Six posts hold the top plate of a light quadcopter over its electronics bay; I need one design for all of them, 18,000 a year.

Datum is the centre of the lower end face, with the axis upright. The plates' facing surfaces are 32 mm apart. At each end an M3 x 8 screw comes through a 1.5 mm plate, so 6.5 mm of it enters the post, and is tightened to 0.5 N m. The nearest plate edge is 3.7 mm from the axis, and the whole end face must bear on the plate. A propeller passes 11 mm from the axis.

In a rough landing one post may take 28 N along its length. It will see damp and vibration, and every gram counts.

Bar-fed turning suits a small round post in this number. I use aluminium 6061-T6; steel would weigh nearly three times as much.

The ends are 6.5 mm in diameter, inside the 3.7 mm edge distance with 0.45 mm to spare. Between them the body curves in to 4.7 mm, which saves about 0.9 g a post. The screws clamp only the ends, so the body carries little: 28 N on the 14.8 mm² around the end of the thread is 1.9 MPa.

Each end is drilled 2.5 mm to a depth of 9.5 mm and threaded M3 for 7.5 mm, so the screw stops 1 mm short of the last thread. The two holes don't meet, and the waist stays solid. At the end of the thread the wall is still 1.1 mm. A 3.6 mm countersink starts the screw cleanly.

A round post has no flats for a spanner. If a tight screw turns it, it must be held in soft-jawed pliers.

The model, in build123d:

```python
"""Standoff."""

from build123d import *

M3 = 3
STANDOFF_L, STANDOFF_D, STANDOFF_WAIST = 32, 6.5, 4.7
STANDOFF_LAND, STANDOFF_CHAMFER = 1, 0.2
TAP_DRILL, TAP_DRILL_DEPTH, THREAD_DEPTH, THREAD_MOUTH = 2.5, 9.5, 7.5, 3.6

r, c = STANDOFF_D / 2, STANDOFF_CHAMFER
with BuildPart() as standoff:
    with BuildSketch(Plane.XZ):
        with BuildLine():
            Polyline((r, STANDOFF_LAND), (r, c), (r - c, 0), (0, 0), (0, STANDOFF_L), (r - c, STANDOFF_L), (r, STANDOFF_L - c), (r, STANDOFF_L - STANDOFF_LAND))
            ThreePointArc((r, STANDOFF_LAND), (STANDOFF_WAIST / 2, STANDOFF_L / 2), (r, STANDOFF_L - STANDOFF_LAND))
        make_face()
    revolve(axis=Axis.Z)
    with Locations(Pos(0, 0, STANDOFF_L), Rot(180, 0, 0)):
        Hole(TAP_DRILL / 2, TAP_DRILL_DEPTH)
        CounterSinkHole(M3 / 2, THREAD_MOUTH / 2, THREAD_DEPTH, 90)

result = standoff.part
```
